- Turns the roller cage of a peristaltic pump at up to 100 rpm. All positions in mm from midway between the two roller discs.
- Two roller discs: inner faces at ±40.2, bore 8.5, 7.5 long. Each is driven by a 2 × 2 × 6 key, for which the disc is slotted to 5.2 from the axis.
- Two 608 bearings (bore 8, width 7) sit directly outside the discs, each held by a DIN 6799 clip, size 6.
- Coupling hub on the right: bore 8, from 59 to 69, with an M4 set screw at its middle.
- Torque from the coupling: up to 1.8 N m.
- The tubes press on the rollers with up to 312 N, shared by the two discs.
- Liquid may drip on it.
- One per pump, 200 pumps a year.

Everything slides on from the ends, so the diameters step down outward from a 12 mm middle. Its shoulders at ±40.2 mm set the discs apart. Stainless 303 resists the drips and machines well.

- Disc seats are ground to 8.485 mm, so the discs slide on with 0.015 mm of play.
- Journals are ground to 8.005 mm, a light press for the bearings' inner rings.
- Stubs are turned to 7.98 mm, so bearings and coupling pass freely.

The keyways and the flat for the set screw lie on the same side and are milled in V-blocks.

The drive torque passes the 6 mm clip groove, the weakest place in torsion: 16 × 1,800/(π × 6³) = 42 MPa. With each disc's load taken at its inner face, 11 mm from the bearing's centre, 156 N bends the shaft with 1,716 N mm. Taking a 7.3 mm circle to allow for the keyway, that is 45 MPa. The shaft is 127 mm long.

The model, in CadQuery:

```python
"""Rotor shaft."""

import cadquery as cq

CHANNELS = 8
CASSETTE_PITCH = 10
BAY = CHANNELS * CASSETTE_PITCH + 0.4
DISC_T = 6.5
DISC_BORE = 8.5
HUB_L = 1
BEARING_BORE = 8
BEARING_W = 7
SHAFT_D, SHAFT_TAIL, SHAFT_NOSE = 12, 58, 69
DISC_SEAT_D, JOURNAL_D, STUB_D = DISC_BORE - 0.015, BEARING_BORE + 0.005, BEARING_BORE - 0.02  # ground: sliding, k5; turned: sliding
FLAT_L, FLAT_DEPTH = 10, 0.5
KEY_W = 2
KEY_L = 6
KEY_SINK = 1.2
CLIP_GROOVE, CLIP_T, CLIP_PLAY = 6, 0.7, 0.05  # DIN 6799
LEAD_IN = 0.4
BEARING_AT = BAY / 2 + DISC_T + HUB_L
CLIP_AT = BEARING_AT + BEARING_W
KEY_AT = BAY / 2 + KEY_L / 2 + 0.5


def turned(profile):
    """A solid of revolution about Z through (diameter, z)."""
    return (
        cq.Workplane("XZ")
        .polyline([(d / 2, z) for d, z in profile])
        .close()
        .revolve(360, (0, 0, 0), (0, 1, 0))
    )


def shaft_half(end):
    """(diameter, distance from the middle), from one end of the shaft inward."""
    return [(STUB_D - 2 * LEAD_IN, end), (STUB_D, end - LEAD_IN), (STUB_D, CLIP_AT + CLIP_T / 2), (JOURNAL_D, CLIP_AT), (JOURNAL_D, BEARING_AT),
            (DISC_SEAT_D, BEARING_AT - 0.6), (DISC_SEAT_D, BAY / 2), (SHAFT_D, BAY / 2)]


shaft = turned([(0, SHAFT_NOSE), *shaft_half(SHAFT_NOSE), *[(d, -z) for d, z in shaft_half(SHAFT_TAIL)[::-1]], (0, -SHAFT_TAIL)])

for side in (-1, 1):
    groove = (
        cq.Workplane("XY")
        .workplane(offset=side * CLIP_AT)
        .circle(SHAFT_D / 2)
        .circle(CLIP_GROOVE / 2)
        .extrude(side * (CLIP_T + CLIP_PLAY))
    )
    shaft = shaft.cut(groove)

keyways = (
    cq.Workplane("XZ")
    .workplane(offset=KEY_SINK - DISC_BORE / 2)
    .pushPoints([(0, KEY_AT), (0, -KEY_AT)])
    .slot2D(KEY_L, KEY_W, 90)
    .extrude(-KEY_W)
)
flat = (
    cq.Workplane("XY", origin=(0, BEARING_BORE / 2 - FLAT_DEPTH, SHAFT_NOSE - FLAT_L))
    .box(SHAFT_D, 1, FLAT_L, centered=(True, False, False))
)

result = shaft.cut(keyways).cut(flat)
```
